We need a dark accent that looks like an air scoop on each flank of a toy quadcopter's roof. It carries no load beyond handling.

It sits on a flat, sloping facet of the ABS top shell, about 17.5 mm long and 7 mm wide. The shell is painted before the panel goes on. Taking the facet's centre as datum, the shell has one upright hole there, 1.8 mm across, open to the inside. The left and right facets are mirror images. Nothing limits the height, but folded arms and hands brush past, so keep it low and without sharp edges. The craft is used in dry weather. Two go on each craft, 400,000 a year in all, and one piece that fits both sides would save a tool.

One mould can serve both flanks if the panel is symmetric about its long axis, so it is. It is injection moulded in dark ABS, which needs no paint and cements to the ABS shell. On the shell's paint the cement would hold no better than the paint does, so a patch of 16 x 4.6 mm in the middle of the facet must be masked when the shell is sprayed. The panel covers the patch with 0.5 mm to spare all round.

The plate is 17 x 5.6 mm, inside the facet all round, and 1 mm thick with 0.8 mm corners. A raised bar, about 11 x 2.2 mm and 0.8 mm high, gives the scoop its relief. It sits 2 mm off centre along the length. The sides of plate and bar lean inward, so that the piece leaves the mould. Their upper edges are rounded by 0.3 mm, because hands brush past: left plain, they would be sharp corners of about 96 degrees on the plate and 122 on the bar.

The gate goes on the cemented face, where it can't be seen. Its stub drops into the shell's 1.8 mm hole, so the panel still lies flat.

CAD program (build123d, mm):

```python
"""Scoop panel."""

import math
from build123d import *

ADD = Mode.ADD
FAIR = "fair"  # marks a point of an outline that lies on a smooth curve
GAP = 0.1
SCOOP_PANEL = (17, 5.6, 1.0)
SCOOP_BAR = (11, 2.2, 0.8)
EDGE_R = 0.3  # upper edges, which hands brush past


def box(x0, x1, y0, y1, r=0):
    return [(x, y, r) for x, y in ((x0, y0), (x1, y0), (x1, y1), (x0, y1))]


def contour(points, inset=0.0):
    """The edges of a closed outline, in order. A point is a corner (x, y), a rounded corner (x, y, r) or lies on a curve (x, y, FAIR). inset: one size, or one a point."""
    count, spots = len(points), [Vector(*p[:2]) for p in points]
    marks = [p[2] if len(p) > 2 else 0 for p in points]
    insets = inset if isinstance(inset, list) else [inset] * count
    turn = math.copysign(1, sum(spots[k - 1].cross(spots[k]).Z for k in range(count)))
    corners = []
    for k, spot in enumerate(spots):
        before, after = (spot - spots[k - 1]).normalized(), (spots[(k + 1) % count] - spot).normalized()
        inward = Vector(0, 0, turn).cross(before + after)
        spot += insets[k] * (inward.normalized() if marks[k] == FAIR else inward / (1 + before.dot(after)))
        if marks[k] in (0, FAIR):
            corners.append([spot])
            continue
        half = math.acos(before.dot(after)) / 2
        r = max(marks[k] - insets[k] * math.copysign(1, turn * before.cross(after).Z), 0.2)
        corners.append([spot - before * r * math.tan(half), spot + (after - before).normalized() * r * (1 / math.cos(half) - 1), spot + after * r * math.tan(half)])
    first = next(k for k in range(count) if marks[k] != FAIR)
    edges, run = [], [corners[first][-1]]
    for k in [(first + step) % count for step in range(1, count + 1)]:
        run.append(corners[k][0])
        if marks[k] != FAIR:
            edges.append(Edge.make_spline(run) if len(run) > 2 else Edge.make_line(*run))
            if len(corners[k]) == 3:
                edges.append(Edge.make_three_point_arc(*corners[k]))
            run = [corners[k][-1]]
    return edges


def flank(lower, upper):
    """The face between two matching edges: a true plane or cone where it is one."""
    a, b, c, d = lower @ 0, lower @ 1, upper @ 1, upper @ 0
    if lower.geom_type == GeomType.LINE and (b - a).normalized().cross((c - d).normalized()).length < 1e-9:
        return Face(Wire.make_polygon([a, b, c, d]))
    if lower.geom_type == GeomType.CIRCLE and (upper.arc_center - lower.arc_center).cross(lower.normal()).length < 1e-7:
        axis = (a - lower.arc_center).cross(lower % 0)
        return Face.revolve(Edge.make_line(a, d), math.degrees(lower.length / lower.radius), Axis(lower.arc_center, axis))
    return Face.make_surface_from_curves(lower, upper)


def ruled(points, *levels):
    rings = [[Pos(0, 0, z) * edge for edge in contour(points, inset)] for z, inset in levels]
    flanks = [flank(*edges) for rows in zip(rings, rings[1:]) for edges in zip(*rows)]
    return Solid(Shell([Face(Wire(rings[0])), *flanks, Face(Wire(rings[-1]))]))


def rise(points, *levels, mode=ADD, on=Plane.XY):
    """A ruled loft of an outline through levels (height, inset)."""
    add(on.location * ruled(points, *levels), mode=mode)


(length, width, thick), (bar_l, bar_w, bar_h) = SCOOP_PANEL, SCOOP_BAR
with BuildPart() as part:
    rise(box(-length / 2, length / 2, -width / 2, width / 2, 0.8), (0, 0), (thick, GAP))
    fillet(part.edges().group_by(Axis.Z)[-1], EDGE_R)
    rise(box(-bar_l / 2 + 2, bar_l / 2 + 2, -bar_w / 2, bar_w / 2, 0.7), (thick, -0.2), (thick + bar_h, 0.3))
    fillet(part.edges().group_by(Axis.Z)[-1], EDGE_R)

result = part.part
```
